Closing the fan end of a 4 kW motor, this part centres the rear bearing and carries the fan's cowl. From the aluminium frame's Ø162 end face, toward the fan: the frame has a Ø149.05 bore for centring; four M6 tie bolts on Ø170 clamp the part and are tightened with a socket; a 62 × 16 bearing sits at 9 to 25 mm, with a wave washer needing 2.5 more; coil ends reach 24.5 mm, out to 69 mm radius; a 42 × 7 lip seal runs on the Ø28 shaft; the fan starts at 44; the cowl is Ø194.2 inside, with four M4 screws at 5, each 6° clockwise from a tie bolt as seen from the fan. Each tie bolt pulls 5 kN, 8 when hot, the bearing brings about 200 N, water splashes the outside, and 6,000 are made yearly.

The bolts pull 4 mm outside the frame's face, so the lugs want to bend. Each is 9.5 mm thick and tied into the dish by two gussets, with 18.5 mm between them at the lug for the socket. Even so I estimate about 155 MPa when hot, close to A380's yield of 160, which must be tested.

Die casting in aluminium A380 forms lugs, gussets and webs in one shot, and the part grows with the aluminium frame. Spigot, joint face and bearing seat are turned in one chucking, because they centre the rotor.

The dish has a 4 mm wall. Its floor lies 27.5 mm behind the joint, 3 mm clear of the coil ends. Eight outside webs, 2.5 mm thick at the crest, stiffen it between hub and rim. The lugs' turned tips centre the cowl and are tapped M4 for its screws.

The part in CadQuery (millimetres):

```python
"""Rear shield. Carries the floating bearing, and the cowl on four lugs.

X is the shaft's axis and points toward the fan; the frame's end face lies at x = 305.
"""

import math
import cadquery as cq

DIE_DRAFT = 1.5
DIE_POCKET_DRAFT = 3
SHAFT_HOLE_D = 34
COLLAR_R = 81
SEAL_D = 28
REAR_BEARING = dict(x=314, d=62, w=16, split=40.2)  # 6206
REAR_LIP_SEAL = (SEAL_D, 42, 7)
WAVE_H = 2.5
FRAME_END_X = 305
FRAME_SPIGOT_D = 149
FRAME_SPIGOT_L = 5
FRAME_SPIGOT_FIT = 0.01  # H7/k7: this shield and the one at the motor's front end are tapped home, and centre the rotor within a tenth of the air gap
FRAME_SPREAD = 0.05  # the stator's shrink fit opens the frame's rear seat by so much, and the rear shield's spigot is larger by it
TIE_CIRCLE = 170
TIE_THREAD = 6
SHIELD_LUG_END_X, SHIELD_END_X, SHIELD_HUB_R = 314.5, 344, 36
SHIELD_FLOOR_X, SHIELD_WALL = 332.5, 4
SHIELD_WEBS, SHIELD_WEB_T, SHIELD_WEB_R = 8, 2.5, 67
GUSSET_CREST = [(SHIELD_LUG_END_X, 91), (323, 78.5, 15), (333.5, 72)]  # (x, radius) from a lug's back into the dish's wall
GUSSET_FLANKS = (-10.5, 8)  # beside the tie bolt, with room for its socket
COWL_R = 98
COWL_T = 0.91
COWL_SCREW_X = 310
COWL_SCREW_ANGLE = 39
CLEARANCE = {4: 4.5, 5: 5.5, 6: 6.6, 10: 11}  # ISO 273
PITCH = {4: 0.7, 5: 0.8, 6: 1, 10: 1.5, 16: 2}
COWL_SCREW = (4, 8)
COWL_TAP = (COWL_SCREW[0], 8.5, 10)


def polar(radius, angle):
    return radius * math.cos(math.radians(angle)), radius * math.sin(math.radians(angle))


def outline(points):
    """A closed sketch through (u, v) corners; a third number rounds that corner. On XY it is a half section (x, radius)."""
    corners = [p[:2] for p in points]
    sketch = cq.Sketch().polygon([*corners, corners[0]])
    for u, v, radius in (p for p in points if len(p) == 3):
        sketch = sketch.vertices(cq.NearestToPointSelector((u, v, 0))).fillet(radius).reset()
    return sketch


def coaxial(points):
    """A body round the shaft, from its half section (x, radius)."""
    return cq.Workplane("XY").placeSketch(outline(points)).revolve(360, (0, 0, 0), (1, 0, 0))


def bored(points):
    """All that lies between an outline (x, radius) and the axis."""
    return coaxial([(points[0][0], 0), *points, (points[-1][0], 0)])


def around(body, angles):
    """Copies of a body on +y, turned about the shaft."""
    copies = [body.val().rotate(cq.Vector(0, 0, 0), cq.Vector(1, 0, 0), angle) for angle in angles]
    return cq.Workplane(obj=cq.Compound.makeCompound(copies))


def slope(angle):
    return math.tan(math.radians(angle))


def tapped(d, depth, drilled):
    """The room of a tapped hole from y = 0 downward: thread at its major diameter, then the drill and its point."""
    r = (d - PITCH[d]) / 2
    return (
        cq.Workplane("XY")
        .polyline([(0, 0), (d / 2, 0), (d / 2, -depth), (r, -depth), (r, -drilled), (0, -drilled - 0.6 * r)])
        .close()
        .revolve(360, (0, 0, 0), (0, 1, 0))
    )


TIE_SPOTS = [polar(TIE_CIRCLE / 2, 45 + 90 * k) for k in range(4)]
COWL_SCREW_ANGLES = [COWL_SCREW_ANGLE + 90 * k for k in range(4)]


def junction(joined, body, feature):
    """The edges along which a feature meets the body, front to back."""

    def shared(edge):
        middle = cq.Vertex.makeVertex(*edge.positionAt(0.5).toTuple())
        return all(middle.distance(part.val()) < 1e-3 for part in (body, feature))

    edges = [edge for edge in joined.edges().vals() if shared(edge)]
    return sorted(edges, key=lambda edge: [round(v, 2) for v in edge.positionAt(0.5).toTuple()])


def frame_spigot(face, way, spread=0):
    """The outline (x, radius) of a spigot that enters the frame, from its nose to the joint face."""
    r, nose = (FRAME_SPIGOT_D + FRAME_SPIGOT_FIT + spread) / 2, face + way * FRAME_SPIGOT_L
    return [(nose, r - 0.5), (nose - way, r), (face, r)]


def shield_seats():
    """The bores (x, radius): from inside the 6206 bearing's (H7), from outside the lip seal's (H8)"""
    seat, seat_r, lip_r, hole = REAR_BEARING["x"], REAR_BEARING["d"] / 2 + 0.005, REAR_LIP_SEAL[1] / 2, SHAFT_HOLE_D / 2
    floor, lip_floor = seat + REAR_BEARING["w"] + WAVE_H, SHIELD_END_X - REAR_LIP_SEAL[2]
    return ([(seat - 2, seat_r + 0.5), (seat - 1, seat_r), (floor, seat_r), (floor, hole), (lip_floor, hole)],
            [(SHIELD_END_X, lip_r + 0.4), (SHIELD_END_X - 1, lip_r), (lip_floor, lip_r)])


def shield_dish():
    """The cast outlines (x, radius): inside from the hub's end to the spigot's nose, outside from the joint face to the seal's boss."""
    (hub_end, _), *_ = shield_seats()[0]
    back = SHIELD_FLOOR_X + SHIELD_WALL
    return ([(hub_end, SHIELD_HUB_R - 1, 1), (SHIELD_FLOOR_X, SHIELD_HUB_R, 2), (SHIELD_FLOOR_X, 70.1, 3), (FRAME_END_X - FRAME_SPIGOT_L, 71.3)],
            [(FRAME_END_X, COLLAR_R), (FRAME_END_X + 4, COLLAR_R - 0.2, 1), (FRAME_END_X + 4, 74.8, 1.5), (back, 74, 6), (back, 25.5, 1.5), (SHIELD_END_X, 25, 1)])


def shield_room(bore):
    """The room in the hub, given from its mouth, and in the dish"""
    return bored([*reversed(bore), *shield_dish()[0]])


def shield_web():
    """Stiffens the dish from outside, between hub and rim"""
    root, crest = SHIELD_FLOOR_X + SHIELD_WALL - 1, SHIELD_END_X - 2
    half, hub_r = SHIELD_WEB_T / 2, REAR_LIP_SEAL[1] / 2 + 2
    foot = half + (crest - root) * slope(DIE_POCKET_DRAFT)
    side = outline([(root, hub_r), (crest, hub_r), (root + 4, SHIELD_WEB_R - 4, 4), (root, SHIELD_WEB_R)])
    section = outline([(root, -foot), (crest, -half), (crest, half), (root, foot)])
    return (
        cq.Workplane("XY").placeSketch(side).extrude(SHIELD_WEB_T, both=True)
        .intersect(cq.Workplane("XZ").placeSketch(section).extrude(SHIELD_WEB_R, both=True))
    )


def socket_room():
    """The channel between the two gussets of a lug on +y"""
    (left, right), end = GUSSET_FLANKS, GUSSET_CREST[-1][0]
    lean = (end - SHIELD_LUG_END_X) * slope(DIE_POCKET_DRAFT)
    section = outline([(end, left - lean), (SHIELD_LUG_END_X, left, 1.5), (SHIELD_LUG_END_X, right, 1.5), (end, right + lean)])
    return cq.Workplane("XZ").placeSketch(section).extrude(-COWL_R)


def shield_lugs():
    """Four lugs for the tie bolts, whose turned tips carry the cowl. The bolts pull outside the joint face, so two gussets tie each lug into the dish."""
    angles = [45 + 90 * k for k in range(4)]
    lug = (
        cq.Workplane("YZ", origin=(FRAME_END_X, 0, 0))
        .placeSketch(outline([(68, -14), (COWL_R + 2, -16), (COWL_R + 2, 3), (90, 11.5, 4), (68, 12.5)]))
        .extrude(SHIELD_END_X - FRAME_END_X, taper=DIE_DRAFT)
    )
    tip = COWL_R - COWL_T
    turned = coaxial([(FRAME_END_X - 1, 72), (FRAME_END_X - 1, tip), (SHIELD_LUG_END_X, tip), *GUSSET_CREST])
    return around(lug, angles).intersect(turned).cut(around(socket_room(), angles))


def shield_outside(spigot, bore):
    """The solid dish between two outlines (x, radius), with webs and lugs blended into it."""
    dish = bored([*spigot, *shield_dish()[1], *bore])
    webs = around(shield_web(), [360 / SHIELD_WEBS * (k + 0.5) for k in range(SHIELD_WEBS)])
    body = dish.union(webs)
    body = body.newObject(junction(body, dish, webs)).fillet(0.8)
    lugs = shield_lugs()
    joined = body.union(lugs)
    edges = [edge for edge in junction(joined, body, lugs) if edge.positionAt(0.5).x > FRAME_END_X + 0.1]
    return joined.newObject(edges).fillet(1)


bearing, seal = shield_seats()
tie_holes = (
    cq.Workplane("YZ", origin=(FRAME_END_X, 0, 0))
    .pushPoints(TIE_SPOTS)
    .circle(CLEARANCE[TIE_THREAD] / 2)
    .extrude(SHIELD_LUG_END_X - FRAME_END_X)
)
cowl_tap = tapped(*COWL_TAP).translate((COWL_SCREW_X, COWL_R - COWL_T, 0))
shield = (
    shield_outside(frame_spigot(FRAME_END_X, -1, FRAME_SPREAD), seal)
    .cut(shield_room(bearing))
    .cut(tie_holes)
    .cut(around(cowl_tap, COWL_SCREW_ANGLES))
)

result = shield
```
